- Purpose: hang a hollow rubber finger in a plastic socket, and let air into it.
- All heights in mm above the socket's mouth, on the screw's axis; x points away from the gripped goods.
- Finger: its D-shaped mouth is 11.4 × 11.9, with the flat at x = -5.2. Below a 3 high lip it widens to 14 × 14.5, flat at x = -6.5, between 2.75 and 6. The insert is pushed in through the mouth.
- The socket's ceiling is at 8.4 and must squeeze the lip to 2.4.
- Roof: a 5.5 bore, its outer face at 20.3. An M3 × 6 screw with a 0.8 washer comes from outside, at 0.3 N m. A 4 × 1 O-ring must seal the bore under the washer.
- Air at -0.3 to 1 bar arrives above the ceiling, in a 9 wide well round the axis that bulges out to x = 6.3.
- Pull: 30 N downward. Juice and wash water.
- Quantity: 800 a year.

The lip's squeeze must not depend on how hard someone turns the screw. So the insert has a 5.4 mm post that ends level with the roof's outer face, and the washer clamps on steel. With the flange's shoulder at 6 mm and the ceiling at 8.4 mm, the lip is held at 2.4 mm.

The post's last 1.4 mm steps down to 4 mm. The O-ring sits there with 0.75 mm of room for its 1 mm cord, a squeeze of 25 %. At 0.3 N m the screw gives about 500 N, so the washer bears on the step's end with 500 / 4.5 mm² = 111 MPa, which steel takes easily. The M3 thread is blind and can't leak.

A nose tapered at 30° starts at the size of the finger's mouth and spreads it. Air passes through a 3 mm hole beside the post.

I mill it from square bar in stainless 303, which cuts freely, then tumble and passivate it. The D shape and the off-centre hole rule out plain turning.

The model, in CadQuery:

```python
"""Root insert. Its post reaches through the socket's roof, so the screw clamps steel on steel, in a blind thread outside the air.
The post's length sets the squeeze of the finger's lip, and the lip is the spring that keeps the washer on the roof"""

import math
import cadquery as cq

collar_top = 9
d_centre = 1
plug_radius, plug_back, plug_corner = 7, -6.5, 3
plug_bottom = 0.5
nose_angle = 30             # the insert's nose is as small as the finger's mouth, and spreads it
neck_gap = 0.4              # under the socket's ceiling
plug_air_d, plug_air_x = 3, 4.3
post_bore, post_play = 5.5, 0.1
post_seal_bore = 4
post_step = 1.4
root_thread, root_pitch = 3, 0.5
thread_depth, tap_drill_depth = 6.2, 7.5
lip_width = 1.3
lip_height = 3
lip_squeeze = 0.6           # 20 % of the lip
socket_height = 20.3
lip_z = collar_top - lip_height
ceiling_z = collar_top - lip_squeeze
neck_top = ceiling_z - neck_gap
nose_height = lip_width / math.tan(math.radians(nose_angle))
post_d = post_bore - post_play


def d_outline(z, radius, back, corner, centre=d_centre):
    """A D, flat toward the gripper's axis."""
    return (
        cq.Workplane("XY", origin=(0, 0, z))
        .moveTo(centre, radius)
        .lineTo(back + corner, radius)
        .tangentArcPoint((back, radius - corner), relative=False)
        .lineTo(back, corner - radius)
        .tangentArcPoint((back + corner, -radius), relative=False)
        .lineTo(centre, -radius)
        .threePointArc((centre + radius, 0), (centre, radius))
        .close()
    )


def plug_outline(z, grow=0):
    """The root insert's flange, or an outline parallel to it."""
    return d_outline(z, plug_radius + grow, plug_back - grow, plug_corner + grow)


def plug_flange():
    """The root insert's flange with its tapered nose"""
    nose_top = plug_bottom + nose_height
    nose = cq.Solid.makeLoft(
        [plug_outline(plug_bottom, -lip_width).val(), plug_outline(nose_top).val()]
    )
    return cq.Workplane(obj=nose).union(plug_outline(nose_top).extrude(lip_z - nose_top))


result = (
    plug_flange()
    .union(plug_outline(lip_z, -lip_width).extrude(neck_top - lip_z))
    .copyWorkplane(cq.Workplane("XY", origin=(0, 0, neck_top)))
    .circle(post_d / 2)
    .extrude(socket_height - post_step - neck_top)
    .copyWorkplane(cq.Workplane("XY", origin=(0, 0, socket_height - post_step)))
    .circle(post_seal_bore / 2)
    .extrude(post_step)
    .copyWorkplane(cq.Workplane("XY", origin=(0, 0, socket_height)))
    .hole(root_thread, thread_depth)
    .copyWorkplane(cq.Workplane("XY", origin=(0, 0, socket_height)))
    .hole(root_thread - root_pitch, tap_drill_depth)
    .copyWorkplane(cq.Workplane("XY", origin=(plug_air_x, 0, neck_top)))
    .hole(plug_air_d, neck_top - plug_bottom)
)
```
